A sealant gun's barrel is closed at both ends by one and the same screw cap. The front one holds the nozzle and comes off by hand for each pack. The rear one carries the barrel and turns on the frame.

- Thread on the barrel's collars: 61 mm over the crests, 58.2 mm at the root, two starts, 8 mm lead, 15° flanks, crests 1.45 mm wide. It lies 7 to 19 mm from the barrel's end, which meets the cap's floor.
- Front: nozzle body 35 mm, flange 50 mm.
- Rear: turns on a 35.7 mm spigot between two washers 4.5 mm apart. The inner one is 50 mm across.
- Thrust on flange or washer: up to 3,000 N.
- Wet or sticky hands; no more than 80 mm across.
- The factory has no mould with a core that unscrews.
- 100,000 a year.

One hole of 36 mm passes the nozzle and turns on the spigot with 0.3 mm of play, and a 4.5 mm end wall fills the space between the washers. So a single moulding in PA6-GF30 serves both ends.

Without an unscrewing core, the cap is moulded with a plain bore and both starts are then chased. The bore is 58.9 mm, which leaves (61 − 58.9)/2 = 1.05 mm of flank overlap on each side, and the thread has 0.7 mm of play on diameter so that dirt doesn't bind it. A 62 mm mouth leads the cap over the collar.

Six flutes, 1.2 mm deep, give wet hands a grip on the 69 mm outside. They run onto the closed end, so they draw from the mould, but thin its wall to 3.5 mm there. With 3,000 N acting about 8 mm in from the side wall, that gives roughly 64 MPa, ignoring the ring's own stiffness.

CAD program (CadQuery, mm):

```python
"""Cap."""

from math import radians, tan
import cadquery as cq

PLAY = 0.1
CAP_THREAD = 61
ROOT_D = 58.2
CAP_PITCH = 4
STARTS = 2
FLANK = 15
THREAD_PLAY, GROOVE_W, GROOVE_Z = 0.7, 1.8, 10.5  # the cap's thread is chased, for want of a core that unscrews
LEAD, CAP_MINOR, CAP_MAJOR = STARTS * CAP_PITCH, ROOT_D + THREAD_PLAY, CAP_THREAD + THREAD_PLAY
CAP_D, CAP_L, CAP_CHAMFER, CAP_MOUTH_D, CAP_MOUTH_L, CAP_CORNER = 69, 26, 2, 62, 4, 3.5
CAP_END, CAP_HOLE = 4.5, 36
FLUTES, FLUTE_ANGLE, FLUTE_DEEP, FLUTE_L, FLUTE_END_R = 6, 32, 1.2, 22, 24


def turned(corners):
    """A round body about z, from (r, z) or (r, z, radius) corners."""
    points = [c[:2] for c in corners]
    outline = cq.Sketch().polygon(points + points[:1])
    for c in corners:
        if len(c) > 2:
            outline = outline.reset().vertices(cq.selectors.NearestToPointSelector(c[:2])).fillet(c[2])
    return cq.Workplane("XZ").placeSketch(outline.reset()).revolve(360, (0, 0, 0), (0, 1, 0))


def quick_thread(tip, foot, width, z):
    """Both starts, turn by turn from z upward: a trapezium from its tip, of that radius and width, to the radius of its foot."""
    half = width / 2 + (tip - foot) * tan(radians(FLANK))
    turn = (
        cq.Workplane("XZ")
        .polyline([(foot, -half), (tip, -width / 2), (tip, width / 2), (foot, half)])
        .close()
        .sweep(cq.Wire.makeHelix(LEAD, LEAD, tip), isFrenet=True)
        .val()
    )
    return cq.Workplane().newObject(
        [
            turn.moved(cq.Location((0, 0, z + k * LEAD), (0, 0, 1), start * 360 / STARTS))
            for k in (0, 1)
            for start in range(STARTS)
        ]
    )


CAP_PARTING = CAP_L - CAP_CHAMFER


def cap_blank():
    """The cap as moulded, from its closed end."""
    r, floor, lean = CAP_D / 2, CAP_D / 2 - FLUTE_DEEP, tan(radians(1))
    wide = CAP_D * tan(radians(FLUTE_ANGLE / 2))
    # a flute runs down the side and round onto the closed end
    flute = (
        cq.Workplane("XY", origin=(0, 0, -1))
        .polyline([(0, 0), (CAP_D, -wide), (CAP_D, wide)])
        .close()
        .extrude(CAP_L, taper=1)
        .intersect(turned([
            (FLUTE_END_R - 1, -1),
            (FLUTE_END_R, 1),
            (floor - CAP_CORNER + 0.7, 1, 1),
            (floor - (FLUTE_L - CAP_CORNER) * lean, CAP_CORNER + 0.5, 1.5),
            (floor, FLUTE_L),
            (r + 1, FLUTE_L + 0.6),
            (r + 1, -1),
        ]))
    )
    cap = turned([
        (CAP_HOLE / 2 + PLAY, 0),
        (r - CAP_CORNER, 0, 1),
        (r - (CAP_PARTING - CAP_CORNER) * lean, CAP_CORNER, 1.5),
        (r, CAP_PARTING),
        (r - CAP_CHAMFER, CAP_L),
        (CAP_MOUTH_D / 2 + PLAY, CAP_L),
        (CAP_MOUTH_D / 2, CAP_L - CAP_MOUTH_L + 1.5),
        (CAP_MINOR / 2 + 0.16, CAP_L - CAP_MOUTH_L),
        (CAP_MINOR / 2, CAP_END, 0.7),
        (CAP_HOLE / 2, CAP_END),
    ])
    for i in range(FLUTES):
        cap = cap.cut(flute.rotate((0, 0, 0), (0, 0, 1), (i + 0.5) * 360 / FLUTES))
    return cap


result = cap_blank().cut(quick_thread(CAP_MAJOR / 2, CAP_MINOR / 2 - 0.2, GROOVE_W, GROOVE_Z))
```
